The torch cable of a welding robot arches over the forearm. A rod holds it up, so that it doesn't drag on the arm.
- Rear: an aluminium block clamps the rod in a level bore, 12.1 mm in diameter and 36 mm long, with two M5 set screws. The datum is the bore's rear end.
- Front: a clip for 12 mm rods grips it 382 mm ahead of the datum and 54 mm above it. The clip is 14 mm wide and carries a cable 38 mm thick, 2 mm clear above the rod.
- When the wrist moves fast, the cable snatches at the clip with up to 100 N, mostly up or down. The rod must spring back.
- Spatter and the odd knock.
- We need 300 a year, and a fitter should be able to pull the rod out and replace it.

The clip is 346 mm ahead of the block, so 100 N bends the rod with 34.6 N m where it leaves the bore. A 12 mm bar has a section modulus of 170 mm³, which makes 204 MPa. Mild steel would take a set at about 115 N, too close for a cable that snatches. 42CrMo4, quenched and tempered, has ample room, and the clip moves about 6.5 mm before it springs back.

The shape is as simple as the two ends allow. The bar runs level for 56 mm, so the bend starts 20 mm clear of the block. One bend of 9.5° on a 40 mm radius then lifts it to the clip's height. The straight part goes on 26 mm past the middle of the clip, so the clip can't slip off the end. The cable is only 2 mm above the bar there, and would chafe on a square edge whenever the wrist pulls it down, so the front edge is rounded to a 3 mm radius.

Bar is cut, rounded at its front end, bent once and powder coated, with the clamped end masked so that it still enters the bore. No holes or flats are needed, because the set screws grip the round bar.

The part in OpenSCAD (millimetres):

```openscad
// Hose rod.

$fn = 192;

ROD_D = 12;
ROD_FLAT = 56;
ROD_BEND_R = 40;
ROD_RISE = 9.5;
ROD_RUN = 350;
ROD_ROUND = 3;  // front edge, under the torch cable

eps = 0.01;

// Straight rod along +z, its far edge rounded
module rounded_rod(length) {
    rotate_extrude()
        hull() {
            square([ROD_D / 2, length - ROD_ROUND]);
            square([ROD_D / 2 - ROD_ROUND, length]);
            translate([ROD_D / 2 - ROD_ROUND, length - ROD_ROUND])
                circle(ROD_ROUND);
        }
}

union() {
    // flat
    rotate([0, 90, 0])
        cylinder(d = ROD_D, h = ROD_FLAT + eps);

    translate([ROD_FLAT, 0, ROD_BEND_R]) {
        // bend
        rotate([90, 0, 0])
            rotate([0, 0, -90])
                rotate_extrude(angle = ROD_RISE)
                    translate([ROD_BEND_R, 0])
                        circle(d = ROD_D);

        // rising run
        rotate([0, -ROD_RISE, 0])
            translate([-eps, 0, -ROD_BEND_R])
                rotate([0, 90, 0])
                    rounded_rod(ROD_RUN + eps);
    }
}
```
